A sheet-steel door on our autoclave turns on two pins, one standing up from the base and one hanging from the fascia. One design should serve both places, which makes 800 a year.

The base's sheet is 2.5 mm thick and the fascia's 1.2 mm. Each has an M5 clinch nut on its far side, whose body stands 2 mm beyond the sheet. The two faces toward the door are 699.5 mm apart. The door is 694.5 mm high and has a 6.3 mm hole in its top and bottom flanges, which are 1.2 mm thick. It must not scrape on base or fascia.

The door weighs about 2.7 kg, with its centre 174 mm from the axis. The lower pin carries this weight, 26 N. Each pin also takes a side load of 2.7 × 9.81 × 174 / 695 = 7 N. The bay gets wet.

The two faces leave 699.5 − 694.5 = 5 mm for the door's gaps. A collar 2 mm thick on each pin uses 4 mm of that. The door rides on the lower collar and keeps 1 mm of end play under the upper one. At 10 mm across, the collar gives the flange a ledge 1.85 mm wide round its hole.

The journal is 6 mm thick and 10 mm long, with a tapered end that finds the hole.

The M5 stud is 6 mm long. The thicker sheet and its nut take 4.5 mm, so the same stud suits both places. A relief groove under the collar lets it seat flat.

A 2.5 mm cross hole takes a tommy bar, so the pin can be tightened without pliers marking the journal.

The pin is round and wet in use, so it is turned from 304 bar: journal first, then held on it to cut the stud.

CAD program (CadQuery, mm):

```python
"""Door pin."""

import cadquery as cq

DOOR_PIN = [(0, -6), (2, -6), (2.5, -5.5), (2.5, 0), (5, 0), (5, 2), (3, 2), (3, 11), (2, 12), (0, 12)]  # M5 stud, collar, journal

pin = cq.Workplane("XZ").polyline(DOOR_PIN).close().revolve(360, (0, 0), (0, 1))

# thread relief
relief = cq.Workplane("XY", origin=(0, 0, -1)).circle(6 / 2).circle(3.9 / 2).extrude(1)

# for a tommy bar
cross_hole = cq.Workplane("YZ", origin=(0, 0, 8)).circle(2.5 / 2).extrude(4, both=True)

result = pin.cut(relief).cut(cross_hole)
```
